The rear of our flail mower's housing is open below its back wall. Close that gap so that stones and chips stay under the machine, while cut grass can still push its way out.

Heights are from the ground with the housing at its lowest cut. The wall's outer face is upright and ends at 175 mm. Ten M8 bolts cross it at 207 mm, spaced 195 mm and centred on the machine. A steel strip 40 mm high, centred on the bolts, clamps whatever hangs there. The end plates' inner faces are 1830 mm apart. At the wall these plates reach down only to about 136 mm; from there their lower edge slopes forward, down to 35 mm at 226 mm ahead of the wall.

At the highest cut the housing tips 11° nose up about an axis 184 mm high and 46 mm ahead of the wall, so the rear edge sinks.

Hammers throw at up to 52 m/s. Sun, frost, petrol splashes, stubble. 30 a year.

Something that must stop a stone, yet bend over stubble and let grass out, should be flexible. I use one sheet of 5 mm natural rubber, which resists tearing well. Petrol harms it, and sun and ozone crack it, so it is a wearing part, held by ten bolts. It is cut to size with a knife, and its 9 mm holes are punched; no tool is needed.

The width is 1826 mm, 2 mm clear of each end plate. There are no slits, so no stone finds a straight way between strips.

The sheet alone does not close the rear corners. Below 136 mm no end plate stands beside it, which leaves an opening 122 mm high at each end, and a stone thrown slightly outward would fly out there. So I ask the end plates' designer for a 5 mm rubber flap bolted to each plate's inner face, from the sheet forward to 226 mm ahead of the wall and down to 14 mm above the ground. It laps 25 mm up the plate from the plate's lower edge, which gives its bolts room below the hinge. The sheet suits these flaps: each of its ends covers 3 mm of a flap's 5 mm rear edge, and it still swings back freely. The mower must not run without them.

The sheet hangs 193 mm below the bolts and ends 14 mm above the ground at the lowest cut. When the housing tips, the edge sinks to about 7 mm, still clear on level ground. Above the bolts it reaches 19 mm, so the 40 mm strip covers its top edge and clamps it along the whole width. Whether 5 mm stops every stone needs the thrown-object test.

The part in OpenSCAD (millimetres):

```openscad
// Curtain. x runs across the machine and z up; the origin is in mid-sheet on the line of bolts, 207 mm above the ground.

$fn = 96;

CLEAR_8 = 9;
INSIDE = 915;
CURTAIN_BOLTS = [for (k = [0:9]) 195 * (k - 4.5)];
CURTAIN_T = 5;

module holes(points, d) {
    for (p = points)
        translate(p) circle(d = d);
}

module curtain() {
    rotate([90, 0, 0])
        linear_extrude(CURTAIN_T, center = true)
            difference() {
                translate([-(INSIDE - 2), 19 - 212])
                    square([2 * INSIDE - 4, 212]);
                holes([for (x = CURTAIN_BOLTS) [x, 0]], CLEAR_8);
            }
}

curtain();
```
